Each arm of a crop-spraying drone ends in a signal lamp that the pilot must see from the ground. The lens closes the arm's end and carries the lamp board.

Datum: the end face of the arm's housing, on its axis.

- The housing is 55 mm across here, with a bore of 50.1 mm that is free to a depth of 12 mm.
- M3 threads run through the housing's two sides, 5 mm behind the end face and 9 mm above the axis.
- A clamping slit 4 mm wide runs along the housing's underside, into the bore and out through the end face.
- Board: round, 49 mm across, 1.6 mm thick, glued to the lens, with its LEDs facing out.
- A motor stands above, 31 mm over the axis.
- It must stand knocks from the ground and in transport, sunlight and hosing.
- 800 a year.

The lens has to be clear and take knocks, which points to polycarbonate, in a UV-stabilised grade, since the plain one yellows and turns brittle in sunlight. At 800 a year a small injection mould pays, as long as it opens straight, without slides.

So all the shape follows the arm's axis. A rim of 55 mm meets the housing, and a stepped dome stands 22 mm proud. Behind the rim a spigot goes 10 mm into the bore with about 0.2 mm of clearance. The board is glued to its back edge and ends 0.4 mm before the bore's free depth. The mould parts at the back of the rim, and the spigot tapers slightly to release.

The two screw holes lie across the opening direction. They are drilled after moulding, which saves two slides. Apart from the 3 mm rim, walls are about 2 mm, so that they cool evenly. Nine tapered ribs stand round the dome's side. A tab below the rim is hollowed from behind to keep its own walls at 2 mm. Between the hollow and the dome's inside the wall still grows to 4.2 mm, because the hollow has to pass outside the spigot. That spot cools last and can sink, so the gate belongs at the tab, where the melt can be packed into it.

The tab's upper end is cut round, 22.8 mm from the axis. That lies within the dome's wall, which begins at 22.6 mm at the rim. Left flat, the tab's upper face would stand up to 0.3 mm into the dome's inside there, and leave an undercut of 0.06 mm.

The plain fit does not stand hosing. Water comes in by the housing's 4 mm slit and round the spigot, and reaches the LEDs through the 3.4 mm screw holes and the board's back past its edge. So on fitting, the spigot is coated all round, over the screw holes too, with a neutral silicone that suits polycarbonate. The screws go in while it is wet, and the slit is filled along the last 12 mm. Once its leads are on, the board's back gets a thin coat too, since water can also come along the arm's inside. The lens then comes off only by force, so it is changed together with its board.

The part in build123d (millimetres):

```python
"""Lamp lens. Origin on the axis at the housing's end face, z outward along the arm, y up.

BASE_TO and LENS_SCREW_X are measured along the arm from the motor's shaft.
"""

from collections import namedtuple
from math import radians, sin, tan
from build123d import *

X = Vector(1, 0, 0)
Z = Vector(0, 0, 1)
CUT = Mode.SUBTRACT
PITCH = {3: 0.5, 4: 0.7, 5: 0.8, 6: 1.0, 8: 1.25}  # ISO 261 coarse threads
CORE = {3: 2.5, 4: 3.3, 5: 4.2, 6: 5.0, 8: 6.8}
Hole = namedtuple("Hole", "at along d depth kind", defaults=("plain",))  # plain, reamed, tapped or blind (tapped to depth)


def oblong(x0, y0, x1, y1, r=0):
    return [(x0, y0, r), (x1, y0, r), (x1, y1, r), (x0, y1, r)]


def both_sides(half):
    return [*half, *[(-p[0], *p[1:]) for p in reversed(half) if p[0]]]


BASE_TO = 42
BASE_R = 27.5
LENS_SCREW_X = 37
SIDE_SCREW_Z = 9
LENS_SPIGOT = 10  # coated all round with neutral silicone on fitting
LENS_RIBS = 10


def rounds(corners):
    """For each corner (x, y, radius): where its round begins, its middle and its end."""
    for before, here, after in zip([corners[-1], *corners], corners, [*corners[1:], corners[0]]):
        p, r = Vector(*here[:2]), here[2] if len(here) > 2 else 0
        a, b = (Vector(*before[:2]) - p).normalized(), (Vector(*after[:2]) - p).normalized()
        half = radians(a.get_angle(b)) / 2
        yield (p + a * (r / tan(half)), p + (a + b).normalized() * (r / sin(half) - r), p + b * (r / tan(half))) if r else (p,)


def outline(corners):
    ends, edges = list(rounds(corners)), []
    for here, after in zip(ends, [*ends[1:], ends[0]]):
        if len(here) > 1:
            edges.append(Edge.make_three_point_arc(*here))
        if (after[0] - here[-1]).length > 1e-6:
            edges.append(Edge.make_line(here[-1], after[0]))
    return Face(Wire(edges))


def inset(corners, by, radii=True):
    """An anticlockwise outline moved inward."""
    moved = []
    for before, here, after in zip([corners[-1], *corners], corners, [*corners[1:], corners[0]]):
        p, r = Vector(*here[:2]), here[2] if len(here) > 2 else 0
        a, b = (p - Vector(*before[:2])).normalized(), (Vector(*after[:2]) - p).normalized()
        q = p + Z.cross(a + b) * (by / (1 + a.dot(b)))
        moved.append((q.X, q.Y, r and r - radii * (by if a.cross(b).Z > 0 else -by)))
    return moved


def taper(first, start, second, end, plane=Plane.XY, mode=Mode.ADD):
    return loft([plane.offset(start) * outline(first), plane.offset(end) * outline(second)], ruled=True, mode=mode)


def turned(profile, plane=Plane.XY, mode=Mode.ADD):
    """Revolves (radius, height) corners about the plane's normal."""
    return revolve(plane * (Plane.XZ * outline(profile)), Axis(plane.origin, plane.z_dir), mode=mode)


def barrel(d, start, end, at=((0, 0),), plane=Plane.XY, mode=Mode.ADD):
    add([plane * Pos(*p, start) * Solid.make_cylinder(d / 2, end - start) for p in at], mode=mode)


def drill(holes):
    for h in holes:
        mouth = Plane(h.at, z_dir=h.along)
        barrel(h.d, 0, h.depth, plane=mouth, mode=CUT)
        if h.kind == "blind":
            r, deep = CORE[h.d] / 2, h.depth + 3 * PITCH[h.d]
            turned([(0, 0), (r, 0), (r, deep), (0, deep + 0.6 * r)], mouth, CUT)


LENS_OUT = [(BASE_R, 0), (BASE_R - 0.1, 3, 1), (24.3, 3), (22.8, 13, 2.5), (13.5, 14.5), (12.5, 21, 3), (0, 22)]
LENS_IN = [(0, 20), (10.7, 19.2, 1.5), (11.7, 12.8), (21, 11.2, 1), (22.6, 0), (22.8, -LENS_SPIGOT)]
LENS_TAB = both_sides([(10, -39, 3), (10, -20.4), (4, -22.3)])
LENS_TAB_HOLLOW = both_sides([(8, -37, 1.5), (8, -24), (3, -25.2)])
LENS_HOLES = [Hole((s * 25, SIDE_SCREW_Z, LENS_SCREW_X - BASE_TO), X * -s, 3.4, 6) for s in (1, -1)]


def lens_moulding():
    with BuildPart() as p:
        taper(LENS_TAB, 0, inset(LENS_TAB, 0.4), 11)
        barrel(45.6, -1, 12, mode=CUT)  # the tab ends within the dome's wall, clear of its inside
        turned([*LENS_OUT, *LENS_IN, (24.7, -LENS_SPIGOT), (24.9, 0)])
        taper(LENS_TAB_HOLLOW, 0, inset(LENS_TAB_HOLLOW, 0.3), 9, mode=CUT)
        for k in range(1, LENS_RIBS):
            taper(oblong(23.3, -0.9, 26.2, 0.9), 2.5, oblong(22.1, -0.6, 24.3, 0.6), 11.5, Plane.XY.rotated((0, 0, 360 * k / LENS_RIBS - 90)))
    return p.part


blank = lens_moulding()
with BuildPart() as p:
    add(blank)
    drill(LENS_HOLES)

result = p.part
```
